Hollow shaft between the motor and the strain wave gear of a robot joint; 4,000 rpm, 1.34 N m peak. Heights in mm from its rear end.

- Ball bearings: 25 x 32 x 4 from 7; 30 x 37 x 4 from 24.6.
- Motor rotor: bore 27, from 11.5 to 24.6.
- Flexible gear bearing: free bore 30.3, width 6.2, from 29.9. It must be bent 0.2 outward on one axis and 0.2 inward on the other.
- Lip seal 18 x 24 x 3, front face at 36.1, on a fixed-length 18 mm spigot that reaches back to 31.3.
- A 15 mm tube passes through at another speed.
- Brake disc at 0.3–1.3, sliding 0.1: square hole 22.9, corners 6.
- Encoder hub enters the rear end: 19.98 pilot, then M19 x 0.5.
- Gear lost motion below 30 seconds of arc. Gear sets can be matched to measured shafts.
- The shop grinds round surfaces only.
- Make 1,000 yearly.

I turn the shaft from 42CrMo4 and grind its round seats. The outside grows from 24.8 mm at the rear through 25, 27 and 30 to a 32 mm flange. Both ball bearings and the rotor therefore slide on from the rear, and the flexible bearing goes on from the front against the same flange.

The oval is cut in one piece with the shaft, which avoids the play of a separate cam. It measures 30.72 mm over the long axis and 29.92 over the short one. We cannot grind an oval, so it is milled, gauged over the long axis and sorted in steps of 0.004 mm for matching gear sets.

The 16.4 mm bore leaves 0.7 mm round the tube. It opens to 19 mm round the spigot and to 24 mm for the seal. Four flats, 22.8 across and 2.8 long, drive the brake disc and let it slide. The pilot and fine thread for the encoder hub lie inside this end.

CAD program (FreeCAD, mm):

```python
"""Rotor shaft."""

import FreeCAD as App
import Part
from FreeCAD import Vector
from math import cos, radians, sin

EDGE = 0.3
SEAT = 0.01
BOND = 0.04
QUARTERS = (0, 90, 180, 270)
Z_DRIVE = 3.5
DRIVE_T = 1
STANDOFF_L = 6
Z_DRIVE_TOP = Z_DRIVE + DRIVE_T
BRAKE_PLATE_T = 2
DISC_T = 1
ARMATURE_T = 1.4
AIR_GAP = 0.2
BRAKE_T = 5.2
BRAKE_BOSS_H = 2.9
Z_BRAKE_PLATE = Z_DRIVE_TOP + STANDOFF_L
Z_DISC = Z_BRAKE_PLATE + BRAKE_PLATE_T
Z_ARMATURE = Z_DISC + DISC_T
Z_BRAKE = Z_ARMATURE + ARMATURE_T + AIR_GAP
ROTOR_BORE = 27
REAR_BEARING, FRONT_BEARING = (25, 32, 4), (30, 37, 4)  # 6705, 6706
Z_REAR_BEARING, Z_FRONT_BEARING = Z_BRAKE + BRAKE_T + BRAKE_BOSS_H - REAR_BEARING[2], 36.8
Z_SHAFT, SHAFT_BORE, SHAFT_END_D, SHAFT_AF, FLATS_L, NOSE_ROOM, CAM_FLANGE_D, CAM_FLANGE_T = 12.2, 16.4, 24.8, 22.8, 2.8, (19, 2.3), 32, 1.3
NOSE_SEAL = (18, 24, 3)
HUB_PILOT, HUB_THREAD, RUN_OUT = (20, 2.5), (19, 0.5, 4.2), 1.2  # in the shaft's end: diameter, depth; diameter, pitch, length
Z_RETAINER = Z_FRONT_BEARING + FRONT_BEARING[2]
CAM_D = 30.3
CAM_LIFT = 0.2
WAVE_W = 6.2
Z_CAM = Z_RETAINER + CAM_FLANGE_T
Z_CAM_TOP = Z_CAM + WAVE_W


def polar(r, angle, z=0):
    return Vector(r * cos(radians(angle)), r * sin(radians(angle)), z)


def section(*points):
    """Half section through (radius, height); a third figure breaks that corner."""
    outline = []
    for i, p in enumerate(points):
        corner = Vector(p[0], 0, p[1])
        if len(p) == 3:
            for q in (points[i - 1], points[(i + 1) % len(points)]):
                along = (Vector(q[0], 0, q[1]) - corner).normalize()
                outline.append(corner + along * p[2])
        else:
            outline.append(corner)
    return Part.Face(Part.makePolygon(outline + outline[:1]))


def oval(d):
    """The cam's curve: four arcs, CAM_LIFT outside the circle d on x and inside it on y."""
    arcs = []
    for angle, lift in zip(QUARTERS, (CAM_LIFT, -CAM_LIFT) * 2):
        arcs.append(Part.Arc(polar(d / 2, angle - 45), polar(d / 2 + lift, angle), polar(d / 2, angle + 45)).toShape())
    return Part.Face(Part.Wire(arcs))


def rotor_shaft_section():
    z = lambda height: height - Z_SHAFT
    bore, nose, room, top = SHAFT_BORE / 2, NOSE_SEAL[1] / 2, NOSE_ROOM[0] / 2, z(Z_CAM_TOP)
    end, rear, rotor, front = SHAFT_END_D / 2, (REAR_BEARING[0] + SEAT) / 2, (ROTOR_BORE - BOND) / 2, (FRONT_BEARING[0] + SEAT) / 2
    pilot, major, minor, thread = HUB_PILOT[0] / 2, HUB_THREAD[0] / 2, (HUB_THREAD[0] - HUB_THREAD[1]) / 2, HUB_PILOT[1] + HUB_THREAD[2]
    shoulder, journal, seal = z(Z_REAR_BEARING + REAR_BEARING[2]), z(Z_FRONT_BEARING) + 0.1, top - NOSE_SEAL[2]
    return section((pilot, 0, 0.2), (end, 0), (end, z(Z_REAR_BEARING) - EDGE), (rear, z(Z_REAR_BEARING)), (rear, shoulder), (rotor, shoulder, 0.2),
                   (rotor, journal), (front, journal, EDGE), (front, z(Z_RETAINER)), (CAM_FLANGE_D / 2, z(Z_RETAINER)), (CAM_FLANGE_D / 2, top),
                   (nose, top, EDGE), (nose, seal), (room, seal, EDGE), (room, seal - NOSE_ROOM[1]), (bore, seal - NOSE_ROOM[1], EDGE),
                   (bore, thread + RUN_OUT), (minor, thread + RUN_OUT), (minor, thread), (major, thread), (major, HUB_PILOT[1]), (pilot, HUB_PILOT[1]))


def shaft_end_flats():
    """Four flats turn the friction disc."""
    square = Part.makeBox(SHAFT_AF, SHAFT_AF, FLATS_L, Vector(-SHAFT_AF / 2, -SHAFT_AF / 2, 0))
    return Part.makeCylinder(SHAFT_END_D, FLATS_L).cut(square)


shaft = rotor_shaft_section().revolve(Vector(0, 0, 0), Vector(0, 0, 1), 360)
cam = oval(CAM_D + 2 * SEAT).extrude(Vector(0, 0, WAVE_W))
around_cam = Part.makeCylinder(CAM_FLANGE_D, WAVE_W).cut(cam)
shaft = shaft.cut(around_cam.translated(Vector(0, 0, Z_CAM - Z_SHAFT)))
shaft = shaft.cut(shaft_end_flats()).removeSplitter()
for end in (min, max):
    face = end(shaft.Faces, key=lambda f: f.CenterOfMass.z)
    shaft = shaft.makeChamfer(EDGE, face.OuterWire.Edges)

result = shaft
Part.show(result)
```
